This cross member takes the lifting thrust of a scissor table into two 15 mm gusset plates, centred 165 mm either side of the middle. Two cylinders push with up to 45 kN each at 95 mm either side, or else a safety strut alone pushes with 77 kN through two lugs 9 and 57 mm to one side of the middle. All of them act on a pin axis parallel to the member and 55 mm away, and at the greatest load their line passes 25 mm from the member's own axis; the swinging rod ends leave it a radius of 27 mm, and 400 are made a year.

The safety strut decides this piece. Its 77 kN, split between two lugs, bends the member with 5.4 kN m between the gussets; the cylinders make only 45 x 0.07 = 3.2 kN m.

The rod ends allow a radius of 27 mm, so I use round bar of 52 mm. Its modulus is 13,800 mm³, and the strut case gives 388 MPa. Structural steel would yield, so the bar is quenched and tempered 42CrMo4. The offset of 25 mm adds torsion of at most 77 x 0.025 = 1.9 kN m, or 70 MPa, which a round section takes well.

Round bar also lets the lugs sit on it as saddles at any angle. The length is 356 mm, which leaves 5.5 mm outside each gusset, chamfered 5 mm, for the outer weld. Peeled bar needs only facing and chamfering. The alloy has to be preheated before the lugs and gussets are welded on.

CAD program (CadQuery, mm):

```python
"""Ram bar."""

import cadquery as cq

RAM_BAR_D = 52
RAM_BAR_L = 356

result = (
    cq.Workplane("XY")
    .circle(RAM_BAR_D / 2)
    .extrude(RAM_BAR_L / 2, both=True)
    .faces("<Z or >Z")
    .edges()
    .chamfer(5)
)
```
